A strut carries the clamp force of locking pliers, 4 kN in compression, from the squeezing handle to the adjusting screw. Datum: its pivot in the handle, a 7 mm rivet, with x towards the screw.

The rivet leaves 4.4 mm between two spacers. Centred on x = 63.9, the other end rocks on the screw's flat tip, inside an 8.8 mm bore. It reaches in through a slot 4.6 mm wide. A spring pin, 2 mm thick and 8 mm long, goes across the strut there to keep it in the bore.

Two stops are yours to provide. When locked, the strut must rest on a release lever at (27.3, −14.2), with about 130 N. When fully open, it must meet the handle's floor, which then lies 9 mm from the datum on the −x side. Between the two, nothing may touch that floor. Fifty thousand a year.

Everything this strut does happens in one plane, so it can be a flat plate: 4 mm C45, blanked, drilled, hardened and plated. Four millimetres passes the slot with 0.3 mm each side.

The tail is rounded to 3.8 mm radius about the pin, so it rocks on the screw without changing the strut's length. 

Both stops belong to the outline and cost nothing extra. A lobe with a 3 mm rounded end reaches down to the lever, and a toe on the eye meets the floor when the tool opens. Between them the eye keeps to about 8 mm from the pivot, which clears the floor as it turns. At the back only about 2 mm of metal is left beside the 7.2 mm hole, half the plate's thickness, so the hole is drilled, not punched. The back is notched opposite the lobe. There the 4 kN runs 6 mm off the middle of a 16 mm section: only about 200 MPa.

CAD program (FreeCAD, mm):

```python
"""Toggle link, drawn from its pivot in the handle.

AXIS, C and D are places in the whole pliers, measured from the jaws' main pivot; they serve only to give the link's length.
"""

import math
import FreeCAD as App
import Part
from FreeCAD import Vector

C = Vector(27.5, -38.5, 0)
AXIS = 2.5  # y of the screw
D = Vector(76.5, AXIS, 0)  # centre of the link's tail
PLAY = 0.2
TOGGLE_RIVET = 7  # thicker, for the narrow link bears on the middle of its span
TOGGLE_HOLE = TOGGLE_RIVET + PLAY
TAIL_R = 3.8
LINK, LINK_LENGTH = 4, (D - C).Length
TAIL_END = LINK_LENGTH + TAIL_R
LINK_OUTLINE = [(-10.6, 2.8, 3), (-4.7, -7.9, 8), (3, -7.9, 8), (16, -5.2, 10), (28.5, -15.4, 3), (38.5, -5.3, 8), (60, -TAIL_R, 30),
                (TAIL_END, -TAIL_R, TAIL_R - 0.1), (TAIL_END, TAIL_R, TAIL_R - 0.1), (60, TAIL_R, 30), (33.5, 5.8, 2), (28.5, 0, 4), (22.5, 6, 2),
                (-2, 5.6, 14)]
KEEPER = 2


def outline(corners):
    """Closed polyline with each corner (x, y, radius) rounded."""
    points = [Vector(x, y, -LINK / 2) for x, y, _ in corners]
    arcs = []
    for i, (_, _, radius) in enumerate(corners):
        corner = points[i]
        back = (points[i - 1] - corner).normalize()
        ahead = (points[(i + 1) % len(points)] - corner).normalize()
        half = back.getAngle(ahead) / 2
        start = corner + back * (radius / math.tan(half))
        end = corner + ahead * (radius / math.tan(half))
        middle = corner + (back + ahead).normalize() * (radius / math.sin(half) - radius)
        arcs.append((start, middle, end))
    edges = []
    for i, (start, middle, end) in enumerate(arcs):
        edges.append(Part.LineSegment(arcs[i - 1][2], start).toShape())
        edges.append(Part.Arc(start, middle, end).toShape())
    return Part.Wire(edges)


link = Part.Face(outline(LINK_OUTLINE)).extrude(Vector(0, 0, LINK))

# Through holes
link = link.cut(Part.makeCylinder(TOGGLE_HOLE / 2, LINK, Vector(0, 0, -LINK / 2)))
link = link.cut(Part.makeCylinder(KEEPER / 2, LINK, Vector(LINK_LENGTH, 0, -LINK / 2)))

result = link
Part.show(result)
```
